In a light detector, a spring of 30 mm diameter must press with 100 N on the socket behind a glass sensor tube, without touching the electronics between them. Taking the socket's front face as datum, its flange is 70 mm across and 4 mm thick, and a 60 mm circuit board at up to 1,200 V ends 19.6 mm back, with wires that leave along the axis; the part slides in a metal bore of 79 mm, may reach 60 mm back, and must offer its rear face as a stop to a nut of 36 mm outside and 31 mm inside diameter. Dry, up to 50 °C, five a year.

The force has to go round a live circuit board inside an earthed metal bore, so the part is a cup, and it must insulate. Acetal does that, slides well on aluminium and turns cleanly from bar.

The outside is 78.6 mm, 0.2 mm clear all round. A recess of 70.4 mm, 4 mm deep, takes the socket's flange and centres it. The 100 N rest on the flange's outer ring at 0.16 MPa.

Behind the recess the bore is 64 mm, 2 mm clear of the board all round, and runs to 42 mm. That leaves 22 mm behind the board for its wires. The 8 mm floor has a 24 mm hole on the axis to let them out.

On the rear face, 50 mm back, a seat of 31 mm, 2 mm deep, centres the spring. The face around it is flat, so the nut's rim meets solid material.

CAD program (FreeCAD, mm):

```python
"""Pressure cup."""

import math
import FreeCAD as App
import Part
from FreeCAD import Vector

EDGE = 0.5  # broken edges
LEAD_IN = 1
TUBE_SOCKET_FLANGE_D = 70
TUBE_SOCKET_FLANGE_T = 4
HOUSING_BORE = 79
SEAT_PLAY, CUP_BORE, CUP_L, CUP_FLOOR, WIRE_HOLE_D = 0.4, 64, 50, 8, 24
SPRING_D = 30
SPRING_SEAT = 2


def eased(corners):
    """The points of a turned outline. A third number on a corner chamfers it."""
    points = []
    for k, (r, z, *cut) in enumerate(corners):
        for other in (corners[k - 1], corners[(k + 1) % len(corners)]) if cut else ():
            share = cut[0] / math.dist((r, z), other[:2])
            points.append((r + (other[0] - r) * share, z + (other[1] - z) * share))
        points += [] if cut else [(r, z)]
    return points


def half_section(corners):
    """The face that is revolved about Z."""
    points = [Vector(r, 0, z) for r, z in eased(corners)]
    return Part.Face(Part.makePolygon(points + points[:1]))


SPRING_SEAT_R = SPRING_D / 2 + EDGE
CUP_D = HOUSING_BORE - SEAT_PLAY
CUP_BORE_LINE = [((TUBE_SOCKET_FLANGE_D + SEAT_PLAY) / 2, 0, EDGE), ((TUBE_SOCKET_FLANGE_D + SEAT_PLAY) / 2, TUBE_SOCKET_FLANGE_T), (CUP_BORE / 2, TUBE_SOCKET_FLANGE_T),
                 (CUP_BORE / 2, CUP_L - CUP_FLOOR), (WIRE_HOLE_D / 2, CUP_L - CUP_FLOOR), (WIRE_HOLE_D / 2, CUP_L - SPRING_SEAT),
                 (SPRING_SEAT_R, CUP_L - SPRING_SEAT), (SPRING_SEAT_R, CUP_L, EDGE)]


def disc_section(d, bore, lead_in=LEAD_IN):
    return half_section([*bore, (d / 2, bore[-1][1], lead_in), (d / 2, 0, lead_in)])


cup = disc_section(CUP_D, CUP_BORE_LINE).revolve(Vector(0, 0, 0), Vector(0, 0, 1), 360)

result = cup
Part.show(result)
```
